This contact touches a plug's blade in positions 1, 5 and 8 of a network jack, so we need 3,000,000 a year. Datum: board top, y back from the jack's face; mm.

The blade arrives from the front and comes to rest at z 3.4 to 3.7, depending on the plug, about 7 behind the face. The contact must press it with 1 N or more every time, survive 750 insertions and carry 1.5 A.

It stands in a carrier lane 0.5 wide, open from y 1.05 to 10.9. The lane's floor is at z -0.9 as far as y 3.9, then rises to a seat at z 0.8 from y 6.5 back. A hole of 0.45 x 0.74 goes through the seat at y 10.0, above a 0.8 hole in the 1.0 board. From y 8.6 a comb guides whatever stands up to z 5.0. The current must leave the blade toward the front, and the solder must not carry the plug's push.

The spring gives 0.35 to 0.65 mm. A straight beam that presses 1 N at the least of these and stays under 550 MPa at the most would be 12 long, and the lane has under 10. So I fold it into a hairpin with its bend at the front.

It is blanked on edge from 0.45 phosphor bronze strip in spring temper. The die can then vary the depth: 0.66 at the upper bend, 0.36 toward the tip. I estimate 1.1 to 2 N, to be tested.

The foot runs along the seat from under the blade to y 10.6, so the carrier takes the push. A 0.8 shank presses into the 0.74 hole, and the tail below is pointed to find the board's hole. The tip ends in the comb. Nickel goes all over, with gold on the head for wear and tin on the tail for solder.

The model, in CadQuery:

```python
"""Outer contact. Here z = 0 lies 6.8 under the board's top; y runs back from the jack's face."""

from math import copysign
import cadquery as cq

EDGE_R = 0.25
CLEAR = 0.2  # between two pieces; half of it a side where one is centred in the other
CORE_R = 0.4
BOARD_Z = 5.8
BOARD_T = 1.0
BOARD_TOP = BOARD_Z + BOARD_T
TAIL_L = 1.4
CONTACT_T = 0.45
SEAT_Z = 7.6
HEEL_TOP = 8.3
SHANK_W = 0.8
CONTACT_TAIL_W = 0.4
FRONT_SPRING = [(6.4, 7.8, 0.4, 0), (1.5, 5.3, 0.54, 1.4), (1.6, 8.85, 0.66, 1.25), (4.2, 9.35, 0.39, 3), (6.8, 10.62, 0.36, 2), (9.4, 11.0, 0.36, 0)]
LEG_Y = 10.0
HEEL_Y = 10.6  # the foot reaches under the plug's blade, and spares the solder


def spring_edges():
    """The left and right edge of a hairpin from root to tip, as corners (y, z, radius)."""
    points = [cq.Vector(y, z) for y, z, *_ in FRONT_SPRING]
    ways = [(b - a).normalized() for a, b in zip(points, points[1:])]
    left, right = [], []
    for point, (*_, depth, radius), before, after in zip(points, FRONT_SPRING, [ways[0], *ways], [*ways, ways[-1]]):
        mitre = cq.Vector(0, 0, 1).cross(before + after) * (1 / (1 + before.dot(after)))
        for edge, offset in ((left, depth / 2), (right, -depth / 2)):
            corner = point + mitre * offset
            edge.append((corner.x, corner.y, radius - offset * copysign(1, before.cross(after).z) if radius else 0))
    return left, right


def contact_sides():
    """Corners (y, z, radius) from the pointed tail round the hairpin's outside to its tip, and back along its inside and over the foot."""
    root = FRONT_SPRING[0][0]
    outer, inner = spring_edges()
    pin = [(CONTACT_TAIL_W / 4, BOARD_TOP - TAIL_L), (CONTACT_TAIL_W / 2, BOARD_Z - CLEAR / 2), (CONTACT_TAIL_W / 2, BOARD_TOP),
           (SHANK_W / 2, BOARD_TOP + EDGE_R), (SHANK_W / 2, SEAT_Z)]
    foot = [(*inner[0][:2], CORE_R), (root + SHANK_W, HEEL_TOP, CORE_R), (HEEL_Y, HEEL_TOP, EDGE_R), (HEEL_Y, SEAT_Z, 0)]
    return ([*[(LEG_Y - u, z, 0) for u, z in pin], (outer[0][0], SEAT_Z, 0), *outer[1:]],
            [*inner[:0:-1], *foot, *[(LEG_Y + u, z, 0) for u, z in reversed(pin)]])


outer, inner = contact_sides()
corners = outer + inner

blank = cq.Sketch().polygon([corner[:2] for corner in [*corners, corners[0]]])
for y, z, radius in corners:
    if radius:
        blank.reset().vertices(cq.selectors.NearestToPointSelector((y, z, 0))).fillet(radius)
blank.reset()

result = cq.Workplane("YZ").placeSketch(blank).extrude(CONTACT_T / 2, both=True)
```
